The owner of a floor robot slides this dust container out at the rear and should see how full it is. It must hold at least 270 ml below its rim, with 0.1 kg of dust.

Datum: floor under the robot's centre; x left, y rearward, z up, mm. The bay runs from x -8.6 to 82.15, with its floor at z 13.4. In front, a frame's rear face at y 31.1 carries a 5 thick foam gasket round an air throat, x 2 to 62 and z 22 to 38; squeeze it by about a third. Inside, a rubber flap, 64 wide, 24 high and 0.5 thick, is bonded to your front wall with its top edge at z 43; it hangs over the air inlet, and keeps the dust in when the container is out. Behind, a curved panel with an inner radius of 161 is welded on, with its ribs ending at y 146.

A hinged lid with a foam seal closes the top; its underside is at z 49.85, and the seal wants a gap of 1.35. A sprung tab on the lid, 10 wide, hangs 1.2 ahead of your front wall at x 44; it has a window 6.2 wide, whose lower edge must be caught at z 45.8. 300,000 a year.

A clear, tough box points to polycarbonate, moulded with 1.8 mm walls.

The front wall stands at y 34.5, which squeezes the gasket from 5 to 3.4 mm. The box is 90 mm wide, reaches back to y 146, and stands between z 13.6 and 48.5, so the lid's seal has its 1.35 mm. A square left rear corner would lie at radius 167, outside the curved panel, so it is cut off at an angle to radius 157. Inside there are about 9,140 mm² × 33.1 mm = 302 ml.

The air inlet is 58 × 14 mm, 1 mm smaller all round than the throat, so that its edge lies within the gasket's opening. A slide forms it. Its lower edge is only 7.6 mm above the inside floor, so the dust above that stays in the removed box only behind the rubber flap, which overlaps the inlet by at least 3 mm all round.

The lid's tab snaps over a small nose on the front wall, with its catching face at z 45.8. The mould parts at that same height, so the nose needs no slide; the walls taper away from there both ways.

The model, in OpenSCAD:

```openscad
// Bin. Holds 302 ml below its rim.

$fn = 96;
eps = 0.01;

FLOOR = 10;
PLATE = 3.4;
DRAFT = 0.5;
INSIDE = FLOOR + PLATE;
THROAT = [2, 62, 22, 38];  // x and z
BIN = [[-8, 34.5], [82, 34.5], [82, 134], [58, 146], [-8, 146]];
BIN_Z = INSIDE + 0.2;
BIN_PARTING = 45.8;
BIN_RIM = 48.5;
BIN_WALL = 1.8;
BIN_RADIUS = 3.4;
CATCH_X = 44;
BARB = 0.8;
TAB_W = 10;
TAB_GAP = 1.2;

BIN_FRONT = BIN[0][1];

// Centres of the corner rounds, BIN_RADIUS inside every side
left = BIN[0][0] + BIN_RADIUS;
right = BIN[1][0] - BIN_RADIUS;
front = BIN_FRONT + BIN_RADIUS;
back = BIN[3][1] - BIN_RADIUS;
run = BIN[2][0] - BIN[3][0];  // the slanted side
rise = BIN[3][1] - BIN[2][1];
slant = rise * BIN[2][0] + run * BIN[2][1] - BIN_RADIUS * norm([run, rise]);
CORNERS = [
    [left, front],
    [right, front],
    [right, (slant - rise * right) / run],
    [(slant - run * back) / rise, back],
    [left, back]
];

// The bin's outline at start, narrowing by the draft toward end.
module drafted(start, end, inset = 0) {
    height = abs(end - start);
    wide = BIN_RADIUS - inset;
    narrow = wide - height * tan(DRAFT);
    hull()
        for (c = CORNERS)
            translate([c[0], c[1], min(start, end)])
                cylinder(h = height,
                         r1 = end > start ? wide : narrow,
                         r2 = end > start ? narrow : wide);
}

// A snap catch on a wall: x points out of the wall; the ramp runs from top toward top + ramp.
module barb(top, ramp, gap = TAB_GAP) {
    hook = [[-0.6, top], [gap + BARB, top], [gap + BARB, top + ramp / 5],
            [gap - 0.3, top + ramp], [-0.6, top + ramp * 1.1]];
    land = [[-0.6, top], [gap - 0.05, top], [gap - 0.05, top + ramp / 2],
            [-0.6, top + ramp]];  // the tab bears on it
    linear_extrude(TAB_W - 4.4, center = true) polygon(hook);
    linear_extrude(TAB_W, center = true) polygon(land);
}

module rect(x0, x1, y0, y1, radius) {
    translate([x0 + radius, y0 + radius])
        offset(r = radius)
            square([x1 - x0 - 2 * radius, y1 - y0 - 2 * radius]);
}

difference() {
    union() {
        hull() {
            drafted(BIN_PARTING, BIN_Z);
            drafted(BIN_PARTING, BIN_RIM);
        }
        translate([CATCH_X, BIN_FRONT, 0])
            rotate([90, 0, -90])
                barb(BIN_PARTING, 2.3);
    }
    drafted(BIN_RIM + eps, BIN_Z + BIN_WALL, BIN_WALL);
    translate([0, BIN_FRONT + 4, 0])
        rotate([90, 0, 0])
            linear_extrude(5)
                rect(THROAT[0] + 1, THROAT[1] - 1, THROAT[2] + 1, THROAT[3] - 1, 2);
}
```
